Needed: 50,000 a year with a right-hand thread and 50,000 with a left-hand one, of the forked end that joins a rope thimble or anchor lug to the turning body of an outdoor tension link. From the tip of its shank, the body's M16 x 2 tapped hole covers 0 to 26.5 mm when the link is open and 58.5 to 85 mm when it is closed, and nothing may lie beyond 210 mm. The thimble or lug is up to 18 mm thick, takes up to 30 mm behind its pin, and hangs on a 12 mm cross bolt with a 0.6 mm radius under its head; head and nut (20.8 mm over corners) seat 39 mm apart. The pull is 12.7 kN in line, and 25 kN on test.

A shank that flows into a fork suits drop forging, and one pair of dies serves both hands of thread. The steel is C45, zinc plated. Before it is machined, the forging is quenched and tempered to 250 to 300 HB, for a yield of at least 500 MPa. The fork's roots need this: they bear 210 MPa at 12.7 kN, so 210 x 25 / 12.7 = 413 MPa on test. Normalised C45 yields at about 340, 73 too little, and the fork would stay bent. The thread carries only 25,000 / 157 = 159 MPa on test.

The thread is 100 mm long, 15 mm more than the closed link uses. A plain length of 15.5 mm diameter follows for its run-out, and a centre hole in the tip supports the shank while it is cut.

The fork's gap is 20 mm. Its bottom is 44 mm from the bolt's axis, so an 18 mm end has 32 mm behind the bolt. The ears end 189.5 mm from the tip.

The arms are 14 mm high and swell to 27 mm ears, which make up for the 12.5 mm holes. The ears are faced flat, 39 mm across, to seat head and nut. Countersinks of 14 mm clear the radius under the head even with the bolt against the hole's wall.

The model, in CadQuery:

```python
"""Right-hand jaw. One shape for both hands of thread.

Forged in C45, quenched and tempered to 250 to 300 HB before machining: yield at least 500 MPa.
"""

from math import cos, radians, sin, tan
import cadquery as cq

DRAFT = 5
THREAD_D = 16
THREAD_L, SHANK_L, TIP_R = 100, 107, 3
PLAIN_D, PLAIN_RAMP_L = 15.5, 1  # between thread and neck
CENTRE_D, CENTRE_ANGLE = 4, 60  # centre hole in the tip, for the tailstock
CENTRE_DEPTH = CENTRE_D / 2 / tan(radians(CENTRE_ANGLE / 2))
BOLT_Y = 176
FORK_W, GAP, FORK_DEPTH = 41, 20, 44
ARM_H, ARM_EDGE_R, GAP_EDGE_R = 14, 2, 1.5
EAR_D, EAR_RAMP, EAR_BLEND_R = 27, 28, 15
NECK_D = 17
THROAT = [  # the neck flows into the fork: y, width, height, edge radius
    (116, NECK_D, NECK_D, 8.2),
    (120, 19, 16.5, 8),
    (124, 24.5, 15.5, 7),
    (128, 31.5, 14.5, 6),
    (132, 36.5, ARM_H, 5),
    (136, 39.5, ARM_H, 3.5),
    (140, 40.7, ARM_H, 2.5),
    (144, FORK_W, ARM_H, ARM_EDGE_R),
]
HOLE_D = 12.5
HOLE_COUNTERSINK_D = 14  # leads the bolt in and clears the radius under its head
SEAT_D, GRIP = 28, 39  # each ear's whole outer face is spot-faced flat for head or nut; the width over them


def forged_section(y, width, height, radius=0):
    """The upper half of a drafted section across Y."""
    top = height / 2
    top_x = width / 2 - top * tan(radians(DRAFT))
    points = [(-width / 2, y, 0), (width / 2, y, 0), (top_x, y, top), (-top_x, y, top)]
    section = cq.Face.makeFromWires(cq.Wire.makePolygon(points, close=True))
    if radius:
        section = section.fillet2D(radius, [v for v in section.Vertices() if v.Z > top / 2])
    return section


def is_outer_edge(edge):
    center = edge.Center()
    return center.z > 0.01 and center.y > THROAT[-1][0] + 1 and abs(center.x) > GAP / 2


def is_gap_rim(edge):
    """The upper rim of the gap, without the seams down its walls."""
    center = edge.Center()
    return center.z > ARM_H / 2 - 1 and center.y > BOLT_Y - FORK_DEPTH and abs(center.x) < GAP / 2 + 2


def fork_forging():
    """Neck, throat, arms and ears of a jaw."""
    arm_y = THROAT[-1][0]
    ramp = radians(EAR_RAMP)
    ear_top = (BOLT_Y - EAR_D / 2 * sin(ramp), EAR_D / 2 * cos(ramp))
    ramp_foot = (ear_top[0] - (ear_top[1] - ARM_H / 2) / tan(ramp), ARM_H / 2)
    blend_l = EAR_BLEND_R * tan(ramp / 2)
    blend_start = (ramp_foot[0] - blend_l, ARM_H / 2)
    blend_mid = (
        blend_start[0] + EAR_BLEND_R * sin(ramp / 2),
        blend_start[1] + EAR_BLEND_R * (1 - cos(ramp / 2)),
    )
    blend_end = (ramp_foot[0] + blend_l * cos(ramp), ramp_foot[1] + blend_l * sin(ramp))

    ear = cq.Edge.makeCircle(EAR_D / 2, cq.Vector(BOLT_Y, 0, 0), cq.Vector(0, 0, 1), 0, 90 + EAR_RAMP)
    profile = (
        cq.Sketch()
        .edge(ear)
        .segment(blend_end)
        .arc(blend_mid, blend_start)
        .segment((arm_y, ARM_H / 2))
        .segment((arm_y, 0))
        .close()
        .assemble()
    )
    fork = cq.Workplane("YZ", origin=(-FORK_W, 0, 0)).placeSketch(profile).extrude(2 * FORK_W)
    drafted = cq.Solid.extrudeLinear(forged_section(arm_y, FORK_W, 2 * EAR_D), cq.Vector(0, BOLT_Y, 0))
    fork = fork.intersect(cq.Workplane(obj=drafted))
    fork = fork.edges().filter(is_outer_edge).fillet(ARM_EDGE_R)

    throat = cq.Solid.makeLoft([forged_section(*row).outerWire() for row in THROAT])
    neck = cq.Solid.extrudeLinear(forged_section(*THROAT[0]), cq.Vector(0, SHANK_L - THROAT[0][0], 0))
    fork = fork.union(cq.Workplane(obj=throat)).union(cq.Workplane(obj=neck))

    gap = (
        cq.Workplane("XY", origin=(0, BOLT_Y, 0))
        .slot2D(2 * FORK_DEPTH, GAP, 90)
        .extrude(EAR_D, taper=-DRAFT)
    )
    fork = fork.cut(gap)
    fork = fork.edges().filter(is_gap_rim).fillet(GAP_EDGE_R)
    return fork.mirror("XY", union=True)


shank = (
    cq.Workplane("XY")
    .moveTo(0, CENTRE_DEPTH)
    .lineTo(CENTRE_D / 2, 0)
    .lineTo(THREAD_D / 2 - TIP_R, 0)
    .tangentArcPoint((THREAD_D / 2, TIP_R), relative=False)
    .lineTo(THREAD_D / 2, THREAD_L)
    .lineTo(PLAIN_D / 2, THREAD_L + PLAIN_RAMP_L)
    .lineTo(PLAIN_D / 2, SHANK_L)
    .lineTo(0, SHANK_L)
    .close()
    .revolve(360, (0, 0, 0), (0, 1, 0))
)
jaw = fork_forging().union(shank)

for side in (1, -1):
    seat = cq.Workplane(cq.Plane(origin=(side * GRIP / 2, BOLT_Y, 0), xDir=(0, 1, 0), normal=(side, 0, 0)))
    jaw = jaw.cut(seat.circle(SEAT_D / 2).extrude(GAP))
    jaw = jaw.copyWorkplane(seat).cskHole(HOLE_D, HOLE_COUNTERSINK_D, 90, depth=GRIP / 2)

result = jaw
```
